Background: an oil-filled capacitor holds three groups of windings in a row, at different phases of a 525 V supply. Each group needs something to stand on.

- A group is 106 mm wide and 73.5 mm long and weighs about 1.8 kg.
- A live copper strip, 14 mm wide, runs lengthwise under the group and rests on this part.
- Upright insulating barriers, 3 mm thick, part the groups at 76.5 mm pitch. They stand on the same insulated floor as this part.
- The barriers must reach at least 2.5 mm below the live strips, so that no straight path runs under them.
- Oil at up to 55 °C; 1,800 a year.

A single board under all three groups would stop the barriers at the level of the live strips. Separate boards let each barrier pass down between them to the floor.

Each is a plain rectangle of pressboard, die cut. The 3 mm thickness is what sets the barrier's overlap below the strip. The size is 106 x 72.5 mm: the full width of the windings, and 0.5 mm short of the bay at each end so that it drops in beside the barriers. Pressure is no concern, since 18 N on a 14 x 72.5 mm strip is under 0.02 MPa.

The part in CadQuery (millimetres):

```python
"""Floor board. Lies under one group, so that the barriers reach below its foil."""

import cadquery as cq

ELEMENT_W = 106
ELEMENT_T = 18
IN_GROUP = 4
BOARD_T = 3
SEPARATOR_T = 0.5
ELEMENT_PITCH = ELEMENT_T + SEPARATOR_T
GROUP_L = IN_GROUP * ELEMENT_PITCH - SEPARATOR_T
SLOT_PLAY = 1

board = cq.Workplane("XY").box(
    ELEMENT_W, GROUP_L - SLOT_PLAY, BOARD_T, centered=(True, True, False)
)

result = board
```
